Under the deck of a plotter's moving head, a toothed belt is cut and both ends are made fast. One such holder is needed at each end, 50 a year in all.

Datum: the deck's underside, and the centre line of the rail that the head runs on.

- Belt: GT2, 2 mm pitch, 6 mm wide, on edge, its middle 10.25 mm below the deck and 23.6 mm from the centre line, teeth facing away from the rail.
- The belt's return strand passes 35.4 mm from the centre line; the guide block's side is at 16 mm.
- Deck: 7.5 mm thick, with a slot 3.4 mm wide along the belt, 28.8 mm from the centre line, for M3 screws from above.
- A rib under the deck covers 20.5 to 25.1 mm from the centre line, down to 6.65 mm.
- Pull 65 N along the belt; 2 mm of adjustment each way.

The belt's end should go in before the holder is fixed, and not come out afterwards. So the slot for it opens upward, and the deck's rib closes it with 0.2 mm to spare once the holder is drawn up.

That gives a stepped block, 18 mm long and 12 mm wide. The tall side meets the deck and has two thread inserts 9 mm apart. The low side, under the rib, takes nine belt teeth at about 7 N each. The step runs along the rib, which guides the block while the belt is tensioned. Both sides stay clear of the guide block and the return strand.

Friction against the deck holds the pull: 65 / 0.2 / 2 = 163 N a screw.

PLA is printed solid with the slot up, so each layer traces the teeth. A 0.4 mm chamfer at the slot's mouth leads the belt in.

The part in build123d (millimetres):

```python
"""Y belt anchor. The belt's end is laid in from above; the deck's rib, here called the keeper, then shuts the slot.

Heights are taken from the plotter's table: the deck's underside is z = 92. The rail's centre line is y = 0, and the block lies on its -y side."""

from build123d import *

M3_CLEAR = 3.4
M5_CLEAR = 5.5
INSERT_L = 4
INSERT_WALL = 0.5
WASHER_T = 1
SHIM_T = 0.5
LEAD_IN = 0.4
BLOCK_H = 16
BELT_PITCH, BELT_W, BELT_BACK, BELT_TOOTH, TOOTH_ROOT, TOOTH_TIP = 2, 6, 0.63, 0.75, 1.1, 0.6
PULLEY_R = 6.11
IDLER_W = 8.5
IDLER_STACK = IDLER_W + 2 * SHIM_T
FOOT_R = 1
X_RAIL_Z = 50
ANCHOR_PLAY = 0.3
KEEPER_PLAY = 0.2
PLATE_Z = X_RAIL_Z + BLOCK_H
PLATE_T = 10
MOTOR_Y = 30
Y_RAIL_Z = PLATE_Z + PLATE_T
Y_BELT_Z = Y_RAIL_Z + WASHER_T + IDLER_STACK / 2
HEAD_Z = Y_RAIL_Z + BLOCK_H
DECK_Y = -32.5
Y_ANCHOR_TEETH = 9
Y_ANCHOR_W = 12
Y_ANCHOR_SCREW_X = 4.5
Y_ANCHOR_SCREW_Y = -28.8
Y_KEEPER_Y, Y_KEEPER_Z = -25.1, Y_BELT_Z + BELT_W / 2 + LEAD_IN + KEEPER_PLAY  # shuts the anchors' slots
SIDES = (-1, 1)
HANGING = (Align.CENTER, Align.CENTER, Align.MAX)


def plan(z):
    """Sketch plane in x and y; it extrudes upward."""
    return Plane.XY.offset(z)


def profile(x):
    """Sketch plane in y and z; it extrudes toward +x."""
    return Plane.YZ.offset(x)


def rectangle(u0, u1, v0, v1, r=0, mode=Mode.ADD):
    """A rectangle by its edges, in the open sketch."""
    with Locations(((u0 + u1) / 2, (v0 + v1) / 2)):
        RectangleRounded(abs(u1 - u0), abs(v1 - v0), r, mode=mode) if r else Rectangle(abs(u1 - u0), abs(v1 - v0), mode=mode)


def bore(d, depth, lead=0):
    """A hole into the face at each open location, with a lead-in chamfer."""
    Cylinder(d / 2, depth, align=HANGING, mode=Mode.SUBTRACT)
    if lead:
        Cone(d / 2, d / 2 + lead, lead, align=HANGING, mode=Mode.SUBTRACT)


def insert_hole(depth=0, d=3, length=INSERT_L):
    """Seat of a heat-set insert, with room for the screw down to depth."""
    bore(d + 2 * INSERT_WALL, length + 1)
    if depth:
        bore(M3_CLEAR if d == 3 else M5_CLEAR, depth)


def belt_tooth(play=0, mode=Mode.ADD):
    """A GT2 tooth, or its gap, standing on y = 0 at each open location."""
    Polygon((-TOOTH_ROOT / 2 - play, -0.1), (TOOTH_ROOT / 2 + play, -0.1), (TOOTH_TIP / 2 + play, BELT_TOOTH + play), (-TOOTH_TIP / 2 - play, BELT_TOOTH + play), align=None, mode=mode)


def belt_comb(teeth, y):
    """In the open sketch: a slot along x that takes a belt edgewise, its back's middle at y and its teeth toward -y."""
    rectangle(-teeth * BELT_PITCH / 2, teeth * BELT_PITCH / 2, y - BELT_BACK / 2 - ANCHOR_PLAY / 2, y + BELT_BACK / 2 + ANCHOR_PLAY / 2)
    with Locations([Pos((k - (teeth - 1) / 2) * BELT_PITCH, y - BELT_BACK / 2) * Rot(0, 0, 180) for k in range(teeth)]):
        belt_tooth(ANCHOR_PLAY / 2)


def comb_mouth(teeth, y, z):
    """The lead-in along a comb whose top is at z."""
    near, far = y - (BELT_BACK + ANCHOR_PLAY) / 2 - BELT_TOOTH, y + (BELT_BACK + ANCHOR_PLAY) / 2
    with BuildSketch(profile(0), mode=Mode.PRIVATE) as mouth:
        Polygon((near, z - LEAD_IN), (far, z - LEAD_IN), (far + LEAD_IN, z), (near - LEAD_IN, z), align=None)
    extrude(mouth.sketch, teeth * BELT_PITCH / 2, both=True, mode=Mode.SUBTRACT)


length, floor, top = Y_ANCHOR_TEETH * BELT_PITCH, Y_BELT_Z - BELT_W / 2, Y_KEEPER_Z - KEEPER_PLAY
belt, under = -MOTOR_Y + PULLEY_R + BELT_BACK / 2, floor - 1.5
with BuildPart() as part:
    with BuildSketch(plan(under)):
        rectangle(-length / 2, length / 2, DECK_Y, DECK_Y + Y_ANCHOR_W, FOOT_R)
    extrude(amount=HEAD_Z - under)
    with BuildSketch(plan(top)):
        rectangle(-length, length, Y_KEEPER_Y - KEEPER_PLAY, 0)
    extrude(amount=HEAD_Z - top, mode=Mode.SUBTRACT)
    with BuildSketch(plan(floor)):
        belt_comb(Y_ANCHOR_TEETH, belt)
    extrude(amount=top - floor, mode=Mode.SUBTRACT)
    comb_mouth(Y_ANCHOR_TEETH, belt, top)
    with Locations([(s * Y_ANCHOR_SCREW_X, Y_ANCHOR_SCREW_Y, HEAD_Z) for s in SIDES]):
        insert_hole(INSERT_L + 1.4)

result = part.part
```
